For an outer-rotor fan motor we need the iron core that carries the coils. The rotor has ten magnet poles, 60 mm long, with an inner diameter of 152 mm. They give about 0.34 T at the core's surface. Keep at least 0.7 mm of running clearance.

The core is pressed from the front onto an aluminium tube and stops against a shoulder; take that as datum. The tube is 60.06 mm in diameter for the first 42 mm, then 59.6 mm. The fit must hold 11 N m.

The motor turns at 2,750 rpm. Each tooth gets its own coil, laid by a wire guide that enters from outside after the core is finished. The yearly number is 4,000.

Ten poles at 2,750 rpm reverse the field at 229 Hz, so solid iron would heat up. The core is a stack of 0.5 mm electrical steel, stamped and interlocked, 60 mm long like the magnets.

An outside diameter of 150 mm leaves 1 mm of air gap. Twelve teeth suit ten poles with one coil each. Each tooth gathers the flux of a 39.3 mm pitch into 13 mm of width: 0.34 × 39.3 / 13 = 1.0 T, which leaves a margin before the steel saturates. The ring that joins the teeth is 10 mm thick and carries half of a tooth's flux each way.

The tooth tips widen into 4 mm thick shoes, which collect the field and keep the coils in. Slots of 4 mm between them let the wire guide through.

The bore is 60 mm, ground after stacking, because stacked edges alone are too uneven for 0.06 mm of grip.

The part in CadQuery (millimetres):

```python
"""Stator core."""

import cadquery as cq

SLOTS = 12
CORE_R = 75
CORE_L = 60
YOKE_R = 40
TOOTH_W = 13
SHOE_T = 4
SLOT_MOUTH = 4
TUBE_D = 60

TOOTH_IN = TUBE_D / 2
TOOTH_OUT = CORE_R - SHOE_T / 2

shoes = (
    cq.Workplane("XY")
    .circle(CORE_R)
    .circle(CORE_R - SHOE_T)
    .extrude(CORE_L)
    .polarArray(CORE_R, 180 / SLOTS, 360, SLOTS)
    .rect(3 * SHOE_T, SLOT_MOUTH)
    .cutThruAll()
)

teeth = (
    cq.Workplane("XY")
    .polarArray((TOOTH_IN + TOOTH_OUT) / 2, 0, 360, SLOTS)
    .rect(TOOTH_OUT - TOOTH_IN, TOOTH_W)
    .extrude(CORE_L)
)

result = (
    cq.Workplane("XY")
    .circle(YOKE_R)
    .extrude(CORE_L)
    .union(teeth)
    .union(shoes)
    .faces(">Z")
    .workplane(origin=(0, 0, 0))
    .hole(TUBE_D)
)
```
